Our contact tester presses three spring leaves and a plunger at once, with a tool carried on an actuator's rod. You design its working end. Datum: the rod's axis, and z outward along the stroke from the carrying arm's face.

The arm has M2 threads at (−15.4, 1.8) and (−11, −3.7). A screw head 5.5 mm across sits on the axis. The leaves are met near (−33, −9), at z 5.4, 7.4 and 8.6, with 1 N each; the gap behind the third leaf is 1.0 mm. The plunger is met at (−29, −10), z 11.4, with 2 N. All forces act along z. The leaves' holder fills the space beyond x−28 and above y−8.

Rented machines treat it roughly, so expect it to be replaced. 300 a year go into new units.

The tines decide the material. To fit the 1.0 mm gap they are 0.4 mm wide, 0.54 mm deep at the root and about 4.2 mm long. One newton at the tip gives 6 x 1 x 4.2 / (0.54 x 0.4²), about 290 MPa. So the comb is 420 stainless, hardened to 50 HRC. The full 5 N on one tine would bring it near yield.

The whole side profile is milled first, then saws part the fingers and point the tines. That keeps every tip on one line.

There are three fingers, 1.1, 1.6 and 1.2 mm wide. The first carries one tine. The second carries the two close ones. The third ends in a plain toe for the plunger. A bar 11.4 mm long joins them to the block. The fingers are cranked so that they pass below the holder.

The block is 3 mm thick, takes two countersunk M2 screws for quick replacement, and ends 7.4 mm from the axis, clear of the screw head.

The part in FreeCAD (millimetres):

```python
"""Comb."""

import FreeCAD as App
import Part
from FreeCAD import Vector

M2_CLEAR = 2.2
M2_SUNK_HEAD = 3.8
HEAD_RIM = 0.3
M2_SINK = M2_SUNK_HEAD + 2 * HEAD_RIM  # countersink ISO 15065
COMB_SCREWS = [(-15.4, 1.8), (-11, -3.7)]
COMB_BLOCK_T, COMB_L = 3, 11.4
COMB_SLOPE = [(-19, -2.4), (-22.3, 2.7)]  # the underside of the neck, and the floor of the slots
COMB_CREST = [(-22, 3.5), (-20.9, 3.8)]
COMB_BLOCK = [(-19.5, 4.8), (-7.4, 4.8), (-7.4, -6.7), (-15.2, -6.7), *COMB_SLOPE, *COMB_CREST]
COMB_BAR = [(-20.2, 3.2), (-20.3, 1.2)]
HEEL, SOLE, KNEE = (-24.5, -8.3), (-28.7, -11), (-26.9, -8.4)
TOE = [(-30.4, -10.3), (-30.2, -9.8)]
TINE_TIP = [(-34.3, -8.8), (-34.2, -8.6)]  # a small land in place of a honed point
FINGERS = [(4.3, 5.4), (7, 8.6), (10.2, COMB_L)]
TINES = [(5, 5.4), (7, 7.4), (8.2, 8.6)]
POINT_L, POINT_TAPER = 1.6, 0.12
Z = Vector(0, 0, 1)


def at_height(spots, z):
    return [Vector(x, y, z) for x, y in spots]


def drill(points, way, d, depth):
    return [Part.makeCylinder(d / 2, depth, p, way) for p in points]


def sink(points, way, d):
    """A 90 degree countersink or lead-in, d across at the face."""
    return [Part.makeCone(d / 2, 0.5, d / 2 - 0.5, p, way) for p in points]


def outline(points):
    """A face through points."""
    return Part.Face(Part.makePolygon([*points, points[0]]))


def prism(corners, z0, z1):
    return outline(at_height(corners, z0)).extrude(Z * (z1 - z0))


FINGER = [COMB_SLOPE[1], *COMB_CREST, *COMB_BAR, HEEL, SOLE, *TOE, KNEE]
TINE = [TOE[0], *TINE_TIP, TOE[1]]
SLOT_WEDGE = [COMB_SLOPE[1], COMB_SLOPE[0], (HEEL[0], SOLE[1] - 2), (TINE_TIP[0][0] - 2, SOLE[1] - 2), (TINE_TIP[0][0] - 2, COMB_SLOPE[1][1])]

comb = prism(FINGER, 0, COMB_L)
for z0, z1 in zip((0, *[f[1] for f in FINGERS]), [f[0] for f in FINGERS]):
    comb = comb.cut(prism(SLOT_WEDGE, z0, z1))
comb = comb.fuse(prism(COMB_BLOCK, 0, COMB_BLOCK_T)).removeSplitter()

tip = Vector(*TINE_TIP[0], 0)
along = (Vector(*TOE[0], 0) - tip).normalize()
across = along.cross(Z)
for z0, z1 in TINES:
    tine = prism(TINE, z0, z1)
    for z, way in ((z0, 1), (z1, -1)):
        taper = [(POINT_L, z), (-POINT_L / 2, z + 1.5 * way * POINT_TAPER), (-POINT_L / 2, z)]
        side = outline([tip - across + along * x + Z * h for x, h in taper])
        tine = tine.cut(side.extrude(across * 2))
    comb = comb.fuse(tine)
comb = comb.removeSplitter()

screws = at_height(COMB_SCREWS, COMB_BLOCK_T)
for tool in drill(screws, -Z, M2_CLEAR, COMB_BLOCK_T) + sink(screws, -Z, M2_SINK):
    comb = comb.cut(tool)

result = comb
Part.show(result)
```
